A servo's electronics sit just above its floor. This cover closes them in, catches the board if it is pushed down and takes the heads of the screws that clamp the whole case.

Measured from the servo's base, at the middle of its 23 x 12 mm outline, x toward the lead:

- metal sleeve above: rests at z = 3.2; its underside has a recess 15 x 10.4 mm, 0.75 deep, centred on x = 1.2, to locate the cover;
- board: underside at z = 2.8, 8.2 wide, parts and solder points hanging down up to 1.5;
- four screws, 1.2 x 20 with heads 2.2 across and 0.8 high, at ±10.2, ±4.7; threads start at z = 17.3 and need 3.5 of grip; heads may not stand below the base;
- lead: three cores side by side, centre at z = 2.3, in a rubber sleeve 4.4 x 2.6 that must be squeezed to 4.1 x 2.3 at the end wall.

Need: 30,000 a year.

Floor, ledges, tongues and notch all open upward, so one PA6-GF30 moulding with a simple two-part mould makes them.

The screws fix the corners. A head 0.8 mm high must stay above the base, and a 20 mm screw must grip 3.5 mm beyond z = 17.3. A seat at z = 0.85 does both: the head ends 0.05 mm above the base and the grip is 3.55 mm. Each corner is relieved 2.45 mm square for its head.

The floor is 1.0 mm thick, which leaves 1.8 mm under the board for parts that hang 1.5 mm. Four tongues, 0.8 mm thick, rise 0.55 mm into the sleeve's recess with 0.05 mm of side play. They also flank the board at 0.25 mm. A ledge at each tongue reaches 0.35 mm under the board's edge and stops 0.25 mm below it, so it catches a board that is pushed down without straining it in normal use.

The notch in the end wall is 4.1 mm wide and forms the lower part of the lead's opening.

The part in CadQuery (millimetres):

```python
"""Bottom cover."""

import cadquery as cq

LENGTH, WIDTH, CORNER_R = 23.0, 12.0, 1.0
COVER_H = 3.2
WALL, INNER_R, ROOM_CORNER = 1.0, 0.3, 2.8  # wall, inside radius, and the bevel that leaves room for a screw in each corner
LIP_T = 0.8
SCREW_PITCH_X, SCREW_PITCH_Y = 20.4, 9.4
SCREW_SEAT_Z, SCREW_RELIEF, COVER_CHAMFER = 0.85, 2.45, 0.3
SCREW_HOLE_D = 1.3
BOARD_Z = 2.8
BOARD_W = 8.2
FLOOR_T, TONGUE_X, TONGUE_PITCH, TONGUE_L, TONGUE_H, BOARD_PLAY = 1.0, 1.2, 10.0, 1.6, 0.55, 0.25
WIRE_D = 1.0
WIRE_Z = BOARD_Z - WIRE_D / 2
NOTCH_W, NOTCH_H = 4.1, 2.3  # the case squeezes the relief's neck onto the cores, by a fifth of its rubber
ON_BASE = (True, True, False)
SCREWS = [(sx * SCREW_PITCH_X / 2, sy * SCREW_PITCH_Y / 2) for sx in (-1, 1) for sy in (-1, 1)]


def room(z):
    """The inside of the case, with a bevel past each screw."""
    return (
        cq.Workplane("XY", origin=(0, 0, z))
        .box(LENGTH - 2 * WALL, WIDTH - 2 * WALL, COVER_H, centered=ON_BASE)
        .edges("|Z").chamfer(ROOM_CORNER)
        .edges("|Z").fillet(0.5)
        .faces("<Z").edges().fillet(INNER_R)
    )


def relief_notch(base_z):
    # The opening for the strain relief, in a layer that stands at base_z
    return cq.Workplane("XY", origin=(LENGTH / 2 - WALL, 0, WIRE_Z - base_z)).box(2 * WALL, NOTCH_W, NOTCH_H)


cover = (
    cq.Workplane("XY")
    .box(LENGTH, WIDTH, COVER_H, centered=ON_BASE)
    .edges("|Z").fillet(CORNER_R)
    .faces("<Z").edges().chamfer(COVER_CHAMFER)
)

# Corners relieved for the screw heads
screw_reliefs = (
    cq.Workplane("XY")
    .rarray(LENGTH, WIDTH, 2, 2)
    .box(2 * SCREW_RELIEF, 2 * SCREW_RELIEF, SCREW_SEAT_Z, centered=ON_BASE)
    .edges("|Z").fillet(SCREW_RELIEF - (LENGTH - SCREW_PITCH_X) / 2)
)
screw_holes = cq.Workplane("XY").pushPoints(SCREWS).circle(SCREW_HOLE_D / 2).extrude(COVER_H)
cover = cover.cut(screw_reliefs).cut(screw_holes).cut(room(FLOOR_T))

# Four tongues that enter the sleeve and flank the board, each with a ledge under its edge
tongue_y = BOARD_W / 2 + BOARD_PLAY + LIP_T / 2
tongues = (
    cq.Workplane("XY", origin=(TONGUE_X, 0, FLOOR_T))
    .rarray(TONGUE_PITCH, 2 * tongue_y, 2, 2)
    .box(TONGUE_L, LIP_T, COVER_H - FLOOR_T, centered=ON_BASE)
)
ledges = (
    cq.Workplane("XY", origin=(TONGUE_X, 0, FLOOR_T))
    .rarray(TONGUE_PITCH, BOARD_W + 2 * BOARD_PLAY, 2, 2)
    .box(TONGUE_L, 1.5 * LIP_T, BOARD_Z - BOARD_PLAY - FLOOR_T, centered=ON_BASE)
)
tongue_tips = (
    cq.Workplane("XY", origin=(TONGUE_X, 0, COVER_H))
    .rarray(TONGUE_PITCH, 2 * tongue_y, 2, 2)
    .rect(TONGUE_L, LIP_T)
    .extrude(TONGUE_H, taper=8)
)
cover = cover.union(tongues).union(ledges).union(tongue_tips).cut(relief_notch(0))

result = cover
```
